Two long ties in each gate ram, 8,000 a year, hold the nose and, through it, the rod's cover. At the rear, each screws into an M6 coupling nut, 18 mm long, that stands on the cylinder head; another rod already fills its first 8 mm. At the front, an M6 sleeve nut with 11 mm of thread bears on the nose, 490 mm from the head's face. The sleeve nut is tightened with about 2 N m. The ties carry no thrust from the ram, and lie outdoors under an open-bottomed cover. Cover and nose are of aluminium, and are clamped over 929 mm, from the valve block to the sleeve nuts.

The tightening, 2 N m on M6, is about 1.7 kN, or 83 MPa on the thread's 20 mm². Heat adds to it: when all is 40 K warmer, 929 mm of aluminium outgrow the steel by 0.41 mm. The cover gives by about 0.18 mm and the ties stretch by 0.23 mm, which is 2.3 kN more on each. That makes 4 kN, or 200 MPa. Mild steel S235, which yields at 235 MPa, is enough. In the cold the ties lose their pull: some 30 K below the warmth of assembly they fall slack, and at 40 K by 0.1 mm. So both threads go in with thread locker, which keeps the nuts from working loose.

A rod turned down from 6 mm bar would waste metal over half a metre. I cut 5.4 mm wire, about the thread's pitch diameter, and roll the threads up to 6 mm at both ends. The shank stays as drawn, and the rod is zinc-plated.

The length is 490 mm. It enters each nut by 9 mm, one and a half diameters. In the coupling nut that leaves 1 mm to the other rod's end, and in the sleeve nut 2 mm of thread to spare, so neither bottoms before the nose is tight. Each thread is 16 mm long, 7 mm more than is engaged. The two nuts have room for 3 mm of that in all, which takes up the tolerances of a long stack. Both ends are alike, so the rod can't go in the wrong way round.

The part in CadQuery (millimetres):

```python
"""Cover rod, with Z along it from its rear end, which lies 9 mm ahead of the head's face."""

import cadquery as cq

LENGTH = 1374
STROKE = 395
TAIL_X = -35                                    # the ram's rear end, from its rear pivot
BLOCK_X = 341                                   # where the tank meets the valve block
NOSE_L = 84
NOSE_X = TAIL_X + LENGTH - NOSE_L
NUT_WELL_X = 62
SLEEVE_THREAD = 11
BLOCK_L = 47
SPIGOT_L = 7
TUBE_X = BLOCK_X + BLOCK_L
PISTON_L = 24
TUBE_L = STROKE + PISTON_L + 2 * SPIGOT_L
HEAD_X = TUBE_X + TUBE_L
HEAD_FLANGE = 6
COUPLER_L = 18


def half_section(outside, inside=None):
    """Half of a round piece, for a revolve about Z: its outline and its bore as (diameter, z), both with z rising."""
    inside = inside or [(0, outside[0][1]), (0, outside[-1][1])]
    return cq.Workplane("XZ").polyline([(d / 2, z) for d, z in [*outside, *inside[::-1]]]).close()


COVER_ROD_X = HEAD_X + HEAD_FLANGE + COUPLER_L / 2
COVER_ROD = (6, 1, 5.4, round(NOSE_X + NUT_WELL_X + SLEEVE_THREAD - 2 - COVER_ROD_X), 16, 16)


def threaded_rod(thread, pitch, wire, length, first, last):
    def end(run):
        return [(thread - pitch, 0), (thread, pitch / 2), (thread, run), (wire, run)]
    outline = [*end(first), *[(d, length - z) for d, z in end(last)[::-1]]]
    return half_section(outline).revolve(360, (0, 0, 0), (0, 1, 0))


result = threaded_rod(*COVER_ROD)
```
